A motorised stick holder stands on a 1.5 mm steel deck, which flexes when the holder's tilt drive reaches its peak of 3 N m. Below the deck there is room for a part that stiffens it. Taking the point under the middle of the tilt axis as datum, with x to the right and y to the rear, M4 screws come up from below at (-45, ±33), (21, ±33), (±21, ±71) and (24, 0). A cabinet ledge begins at x 32, and a connector nut of 8.1 mm radius sits at (-39, -89). The space is dry, and 300 are needed each year.

One plate under all nine screws spreads the holder's load and makes the deck stiffer where it is needed. I choose 3 mm aluminium 5052, laser cut and left bare, as the place is dry.

Deck and plate bend together without being bonded, so their stiffnesses add: 210 × 1.5³ + 70 × 3³ = 2,600, against 709 for the deck alone, or 3.7 times. A steel plate of equal stiffness would be about 2.1 mm thick, weigh twice as much and need a coating.

The outline runs from x -52 to 31 and y -80 to 80. That leaves 1 mm to the ledge and just clears the connector's nut, with at least 7 mm from every screw's centre to an edge. The holes are 4.5 mm, so the screws find their threads through both sheets.

The part in FreeCAD (millimetres):

```python
"""Arm plate. Stiffens the deck under the stick holder.
Here x runs from the cabinet's left face, y from its door's face and z from the floor:
the point under the middle of the tilt axis is at x 454, y 219, and the deck's underside at z 363.5."""

import FreeCAD as App
import Part
from FreeCAD import Vector

WIDTH = 500
DEPTH = 438
DECK_Z = 365
DECK_T = 1.5
MID = DEPTH / 2
UNDER_DECK = DECK_Z - DECK_T
LEDGE = 14
CLEAR = {3: 3.4, 4: 4.5, 5: 5.5, 8: 8.5}
PIVOT_X = 454
LINK_W = 48
SIDE_GAP = 3
STOP_AT = (PIVOT_X + 24, MID)
HOUSING_X0 = 398
BLOCK_Y, BLOCK_T, DRIVE_Y, DRIVE_T = LINK_W / 2 + SIDE_GAP, 12, 67, 8  # inner faces, from the middle
BLOCK_BOLTS = (-45, 21)
DRIVE_BOLTS = (-21, 21)
ARM_PLATE_T = 3
ARM_BOLTS = [(PIVOT_X + x, MID + s * y) for s in (-1, 1) for y, xs in ((BLOCK_Y + BLOCK_T / 2, BLOCK_BOLTS), (DRIVE_Y + DRIVE_T / 2, DRIVE_BOLTS)) for x in xs]

x0, x1 = HOUSING_X0 + 4, WIDTH - LEDGE - 1
plate = Part.makeBox(x1 - x0, 160, ARM_PLATE_T, Vector(x0, MID - 80, UNDER_DECK - ARM_PLATE_T))
plate = plate.makeFillet(5, [e for e in plate.Edges if e.BoundBox.ZLength > ARM_PLATE_T / 2])

holes = [Part.makeCylinder(CLEAR[4] / 2, DECK_Z - UNDER_DECK + 4, Vector(x, y, UNDER_DECK - 4)) for x, y in [*ARM_BOLTS, STOP_AT]]
plate = plate.cut(holes)

result = plate
Part.show(result)
```
